Wanted: one blade of a folding two-blade propeller, 457 mm in diameter, that turns clockwise seen from above. From the rotor's axis, the blade pivots on a 6 mm post 10.5 mm out, parallel to that axis, under a shim and spring washer 12 mm across. The post can be as tall as the blade needs. Two 5 mm posts, 6 mm to each side of the axis and square to the line of the pivots, must stop the blade at 90° of fold either way. The propeller has a pitch of 8.7 inches at three quarters of its radius. It runs at up to 6,200 rpm, and the pair lifts 32 N. Outdoor use with knocks from handling; 12,000 pieces a year.

Spin pulls hard on the eye. A blade of about 18 g, with its centre of mass near 92 mm, pulls 0.018 × 0.092 × 649² = 700 N. Moulded PA6-GF30 gives the twisted shape cheaply in this number, so the eye must suit nylon: 16 mm across and 6.5 mm thick. Its net section, 9.9 × 6.5 mm, sees 11 MPa. The root's straight sides, 8 mm from its centreline, meet the stop posts at 90°.

Lift loads the eye more, by bending. 16 N at about 160 mm radius puts 2.4 N m on the eye, some 34 MPa. With the pull that makes 45 MPa on the underside, under half of the 100 MPa or so at which moist PA6-GF30 breaks.

The blade is broadest near the root, about 36 mm, and narrows to 13.5 mm at the tip, while its angle falls from 15° to 7°. Its mass lies level with the eye, so the pull does not add to the bending.

A raised tongue stiffens the root, and a 3 mm pocket beneath thins the thick part for moulding. The 6.1 mm hole is drilled afterwards.

The part in CadQuery (millimetres):

```python
"""Blade CW."""

import math
import cadquery as cq

PROP_D = 457
BLADE_PIVOT = 10.5
BLADE_ROOT_T = 6.5
BLADE_ROOT_R = 8
BLADE_HOLE = 6.1
BLADE_TONGUE, BLADE_TONGUE_W, BLADE_TONGUE_TOP = (18, 41), 8, 7.1  # the raised rib on the root, from radius to radius
BLADE_POCKET, BLADE_POCKET_W, BLADE_POCKET_DEPTH = (15, 31), 7, 3  # cores out the root from below
BLADE_ROWS = [
    (21, (-BLADE_ROOT_R, BLADE_ROOT_T / 2), (BLADE_ROOT_R, BLADE_ROOT_T / 2), (BLADE_ROOT_T, BLADE_ROOT_T), (0, 0)),
    (30, (-10, 4.2), (8.5, 3), (3.8, 3.4), (1, 0.8)),
    (40, (-13, 5.3), (13, 0.6), (1.4, 1.2), (2.8, 0.8)),
    (46, (-13, 5.7), (19.5, -2.4), (1.2, 0.9), (3, 0.5)),
    (54, (-12.8, 5.7), (22, -3.6), (1.2, 0.9), (3, 0.4)),
    (PROP_D / 2 - 0.2, (-5, 5), (8.5, 3.3), (1, 0.9), (0.8, 0.1)),
]
SIDES = (1, -1)


def section_plane(radius):
    return cq.Workplane("XZ", origin=(0, radius - BLADE_PIVOT, 0))


def blade_section(radius, lead, trail, lands, rises):
    """A flat-bellied aerofoil with a small land at each edge."""

    def point(share, lift):
        return (lead[0] + (trail[0] - lead[0]) * share, lead[1] + (trail[1] - lead[1]) * share + lift)

    back, belly = [
        [
            point(0, s * lands[0] / 2),
            point(0.08, s * (lands[0] / 2 + rise)),
            point(0.5, s * (lands[1] / 2 + rise)),
            point(1, s * lands[1] / 2),
        ]
        for s, rise in zip(SIDES, rises)
    ]
    return section_plane(radius).bezier(back).lineTo(*belly[-1]).bezier(belly[::-1]).close().val()


def blade_tongue():
    near, far = (radius - BLADE_PIVOT for radius in BLADE_TONGUE)
    chords = [
        section_plane(radius).polyline([lead, trail, (trail[0], 12), (lead[0], 12)]).close().val()
        for radius, lead, trail, *_ in [(BLADE_PIVOT, *BLADE_ROWS[0][1:]), *BLADE_ROWS[:4]]
    ]
    above_chord = cq.Workplane(obj=cq.Solid.makeLoft(chords, True))
    spread = 2 * BLADE_TONGUE_TOP * math.tan(math.radians(5))
    return (
        cq.Workplane("XY", origin=(0, (near + far) / 2, 0))
        .slot2D(far - near + spread, BLADE_TONGUE_W + spread, 90)
        .extrude(BLADE_TONGUE_TOP, taper=5)
        .intersect(above_chord)
    )


def blade():
    """A blade along +y from its pivot, that leads toward -x and turns anticlockwise."""
    wing = cq.Workplane(obj=cq.Solid.makeLoft([blade_section(*row) for row in BLADE_ROWS], True))
    root_end = BLADE_ROWS[0][0] - BLADE_PIVOT
    root = (
        cq.Workplane("XY")
        .moveTo(-BLADE_ROOT_R, 0)
        .threePointArc((0, -BLADE_ROOT_R), (BLADE_ROOT_R, 0))
        .lineTo(BLADE_ROOT_R, root_end)
        .lineTo(-BLADE_ROOT_R, root_end)
        .close()
        .extrude(BLADE_ROOT_T)
    )
    first, last = BLADE_POCKET
    pocket = (
        cq.Workplane("XY", origin=(0, (first + last) / 2 - BLADE_PIVOT, 0))
        .placeSketch(cq.Sketch().rect(BLADE_POCKET_W, last - first).vertices().fillet(1.5))
        .extrude(BLADE_POCKET_DEPTH, taper=5)
    )
    eye = cq.Workplane("XY").circle(BLADE_HOLE / 2).extrude(BLADE_ROOT_T)
    return wing.union(root).union(blade_tongue()).cut(pocket).cut(eye)


result = blade().mirror("YZ")
```
